- Cross timber behind the joint between a sheet router's backing board and the skirt below it. The cutting head slides over this joint, so both must stay flush.
- Datum: the joint line, at the middle of the machine.
- Legs: inner faces 1044 mm to either side. Each brings two fixings into the bearer's end, 20 mm above and below the joint line and 19 mm behind the rear faces of backing and skirt.
- Backing: its rear face lies on the bearer. Two fixings come from the front, 550 mm to either side and 22 mm above the joint.
- Skirt: its rear face lies in the same plane. Two fixings go forward into it from behind, 550 mm to either side and 22 mm below the joint.
- The head presses on the joint with 29 N.
- 1,000 a year; dry indoor use.

The bearer has to grip two boards that meet on its middle line, so width counts for more than depth. A 38 x 89 mm spruce stud laid flat gives each board 44.5 mm of seat. On edge it would give 19 mm, with the screws close to every edge.

Flat is the softer way. Alone, it would bend by 29 x 2088³ / (48 x 10,000 x 407,000) = 1.4 mm at mid-span. Backing and skirt stiffen it, and since both are screwed to it they move together and stay flush.

It is cut to 2088 mm to fit between the legs. The ends and the two front holes have 3.8 mm pilots. The two lower holes are 5.5 mm and countersunk at the back, so that their screws draw the skirt against the bearer. It is sawn and drilled in a jig, and left unpainted.

The part in build123d (millimetres):

```python
"""Bottom bearer. Origin in the middle of the timber, level with the joint line and 19 behind the boards' rear faces; x runs along it, y up and z to the front."""

from build123d import *

SIDES = (-1, 1)
DOWN = (Align.CENTER, Align.CENTER, Align.MAX)
CLEAR = {3: 3.4, 4: 4.5, 5: 5.5, 6: 6.6}
WOOD_T, WOOD_W = 38, 89
PILOT_D, SINK_D = 3.8, 10
SCREW_PAIR = (-20, 20)
FOOT_X = 1101
LEG_X = FOOT_X - WOOD_T
BEARER_L = 2 * LEG_X - WOOD_T
BEARER_SCREW_U, JOINT_SCREW_V, TOP_PAIR = (-550, 550), 22, (-10, 10)


def facing(point, way, across=None):
    """A place whose z points along way."""
    return Location(Plane(origin=point, x_dir=across, z_dir=way))


X = Vector(1, 0, 0)
Z = Vector(0, 0, 1)


def drill(holes):
    for mouth, way, diameter, depth, sink in holes:
        with Locations(facing(mouth, way)):
            Cylinder(diameter / 2, depth, align=DOWN, mode=Mode.SUBTRACT)
            if sink:
                Cone(diameter / 2, sink / 2, (sink - diameter) / 2, align=DOWN, mode=Mode.SUBTRACT)


HALF_T = WOOD_T / 2
END_PILOTS = {pair: [((s * BEARER_L / 2, y, 0), s * X, PILOT_D, WOOD_T, 0) for s in SIDES for y in pair] for pair in (TOP_PAIR, SCREW_PAIR)}
BOTTOM_BEARER_HOLES = END_PILOTS[SCREW_PAIR] + [((u, JOINT_SCREW_V, HALF_T), Z, PILOT_D, WOOD_T, 0) for u in BEARER_SCREW_U] + [
    ((u, -JOINT_SCREW_V, -HALF_T), -Z, CLEAR[5], WOOD_T, SINK_D) for u in BEARER_SCREW_U]
length = BEARER_L
width = WOOD_W
thickness = WOOD_T
holes = BOTTOM_BEARER_HOLES

with BuildPart() as timber:
    Box(length, width, thickness)
    drill(holes)

result = timber.part
```
